A robot charges at 48 V and 30 A through two copper bars that a dock's brushes press on. This part holds the bars apart from each other and from the metal around them.

- It lies on the floor of an aluminium pocket, 82 × 98 mm clear. The 1.9 mm floor has a window of 58.6 × 70.6 mm in its middle.
- Bars: two, 58 × 22 × 4.76 mm, one above the other, centres 52 mm apart. They must stand proud for the brushes.
- Each bar has two M5 brass screws, 40 mm apart. A nut, 8 mm across flats, and a washer of 11 mm lie directly behind the bar on each screw.
- An insulating plate behind the floor is drawn towards this part.
- The brushes push and slide at every docking; dust settles here.
- 200 a year.

Insulation, heat from the contacts and brush pressure point to phenolic laminate, milled from both sides; at 200 a year a mould would not pay.

The body is 78 × 92 × 5 mm and covers the window's edge all round. On its back a boss of 58 × 70 mm, 1.9 mm high, fills the window. The plate behind then bears on the boss, laminate on laminate, and does not bend the thin floor.

Two pockets 2 mm deep take the bars with 0.2 mm of play all round. They stop the bars from turning or sliding, and leave them 2.8 mm proud. About 30 mm of laminate separates the two.

Four through holes of 11.5 mm give nut and washer room, so each screw clamps metal to metal on its bar. The current then never depends on laminate that creeps.

The part in CadQuery (millimetres):

```python
"""Contact block."""

import cadquery as cq

THIN = 1.9
BLOCK_W = 78
BLOCK_H = 92
BLOCK_T = 5
BOSS_W = 58
BOSS_H = 70
BAR_W = 58
BAR_H = 22
BAR_SUNK = 2
BAR_Y = 26
BAR_SCREW_X = 20
BAR_NUT_ROOM = 11.5


def corners(x, y):
    return [(i * x, j * y) for j in (-1, 1) for i in (-1, 1)]


BAR_SCREWS = corners(BAR_SCREW_X, BAR_Y)

block = cq.Workplane("XY").rect(BLOCK_W, BLOCK_H).extrude(BLOCK_T).edges("|Z").fillet(2)

# a boss fills the window in the pocket's floor, so that the backing bears on it
boss = cq.Workplane("XY").rect(BOSS_W, BOSS_H).extrude(-THIN).edges("|Z").fillet(4)

bars = (
    cq.Workplane("XY", origin=(0, 0, BLOCK_T))
    .pushPoints([(0, -BAR_Y), (0, BAR_Y)])
    .rect(BAR_W + 0.4, BAR_H + 0.4)
    .extrude(-BAR_SUNK)
    .edges("|Z")
    .fillet(2.2)
)

result = (
    block.union(boss)
    .cut(bars)
    .copyWorkplane(cq.Workplane("XY", origin=(0, 0, BLOCK_T)))
    .pushPoints(BAR_SCREWS)  # room for the nuts that clamp the screws to the bars
    .hole(BAR_NUT_ROOM)
)
```
